Six fine sensor cores run loose through a hollow steel shaft that turns 90° each way from the middle. They need a smooth lining that also keeps them apart from the air seals at one end.

From the shaft's lower face the bore is 11.2 mm for 110.5 mm, then 10.2 mm up to the top face at 131 mm. A flat aluminium face with an 8.5 mm hole closes the lower end after the lining is in. An O-ring, 11 mm inside and 1 mm thick, lies round the lining in a seat 13.6 mm across and 0.8 mm deep in the shaft's lower face, and must seal that face against the aluminium one. The cores carry a plug of 2.8 × 7 mm section that has to pass in both directions at service. The temperature is 5 to 60 °C, with no load beyond the cores' own rubbing. Make 400 a year.

The plug measures √(2.8² + 7²) = 7.5 mm across its corners, so the bore is 8 mm. That leaves a wall of 1.5 mm in the wide part and 1.0 mm in the neck. Acetal suits this: it is slippery, so the cores can shift as the shaft turns, and it machines cleanly.

The outside is 11 mm for 110 mm, which fits the O-ring, then 10 mm to the full 131 mm. The tube only keeps the ring in place: the two faces squeeze it by 0.2 mm, and that makes the seal. The shoulder stops the tube at the step in the shaft, and the aluminium face traps it from below, so it needs no fastener.

Between 20 and 60 °C acetal grows about 0.4 mm more than steel over those 110 mm. The 0.5 mm left before the step takes that up.

The tube is sawn to length and turned. Both mouths have a 0.5 mm chamfer, so that neither cores nor plug catch.

CAD program (build123d, mm):

```python
"""Cable tube. Lines the hollow shaft (the pinion), and floats between a step in its bore and the aluminium face (the carrier's)."""

from build123d import *

RUNNING_GAP = 1.5
HOUSING_T = 59
PILOT_DEPTH = 4
PINION_END = 96
TUBE_D, TUBE_BORE, TUBE_NECK_D, TUBE_SHOULDER, TUBE_FLARE = 11, 8, 10, 110, 0.5  # cable tube; the cores' plug passes it
TOP = HOUSING_T / 2
CARRIER_TOP = -TOP - RUNNING_GAP
HUB_Z = CARRIER_TOP - PILOT_DEPTH
TUBE_L = PINION_END - HUB_Z

with BuildPart() as tube:
    Cylinder(TUBE_D / 2, TUBE_SHOULDER, align=(Align.CENTER, Align.CENTER, Align.MIN))
    Cylinder(TUBE_NECK_D / 2, TUBE_L, align=(Align.CENTER, Align.CENTER, Align.MIN))
    Hole(TUBE_BORE / 2)
    chamfer([e for e in tube.edges().filter_by(GeomType.CIRCLE) if e.radius < (TUBE_BORE + TUBE_NECK_D) / 4], TUBE_FLARE)

result = tube.part
```
